This plate is one side of the last link in a finger or thumb linkage, the link that carries the cuff. With the lower pivot as datum and X toward the fingertip, the upper pivot is at (0, 25); both are 2 mm steel pins held in this plate and in its opposite number 6 mm away, and 7 mm wide bars turn on them in between. A 6 mm thick core that holds the cuff fills the gap from X 4.5 to 11 and Y -10.5 to 15, and must be joined to both plates without play but so that it can be taken apart. Motor stall at the thumb is the worst case: 1.4 N m between core and pins, and 110 N on a pin. Fifty are made a year.

Play is the enemy here, because it shows at the cuff. Two dowels at (8, 8) and (8, -3.5) therefore locate the core, and two M2 screws at (8, 12) and (8, -7.5) only clamp it; their holes are 2.2 mm.

The dowels stand 11.5 mm apart, so 1.4 N m gives at most 122 N, or 61 N a plate. On 2 × 2 mm that is 15 MPa, easy for 2 mm of 6061-T6. Pin and dowel seats are reamed to 1.98 mm with core and opposite plate screwed on. The three then stay a set, and no plate needs close hole positions of its own.

The outline runs round the pivots at 4 mm radius and round the screws at 3 mm. It is milled, then anodised.

The part in OpenSCAD (millimetres):

```openscad
/* Output cheek. */

$fn = 96;

PIN_SEAT = 1.98;
M2_CLEAR = 2.2;
EDGE = 0.3;
SPAN = 25;
LINK_R = 4;
CHEEK_T = 2;
OUTPUT_X = 8;  // the row of screws and dowels in the output cheek
OUTPUT_R = 3;
OUTPUT_SCREWS = [[OUTPUT_X, 12], [OUTPUT_X, -7.5]];
OUTPUT_DOWELS = [[OUTPUT_X, 8], [OUTPUT_X, -3.5]];  // reamed through both plates and the core, screwed together; the three stay a set
OUTPUT_PINS = concat([[0, 0], [0, SPAN]], OUTPUT_DOWELS);
eps = 0.01;

// A disc with both rims chamfered.
module round_plate(radius, thickness) {
    cylinder(h = thickness - 2 * EDGE, r = radius, center = true);
    cylinder(h = thickness, r = radius - EDGE, center = true);
}

// The plate drawn tight round circles, each given as [centre, radius].
module wrapped(rounds, thickness) {
    hull()
        for (r = rounds)
            translate(r[0]) round_plate(r[1], thickness);
}

module holes(diameter, points) {
    for (p = points)
        translate(p)
            cylinder(h = CHEEK_T + 2 * eps, d = diameter, center = true);
}

OUTPUT_OUTLINE = [
    [[0, 0], LINK_R],
    [OUTPUT_SCREWS[1], OUTPUT_R],
    [OUTPUT_SCREWS[0], OUTPUT_R],
    [[0, SPAN], LINK_R]
];

difference() {
    wrapped(OUTPUT_OUTLINE, CHEEK_T);
    holes(PIN_SEAT, OUTPUT_PINS);
    holes(M2_CLEAR, OUTPUT_SCREWS);
}
```
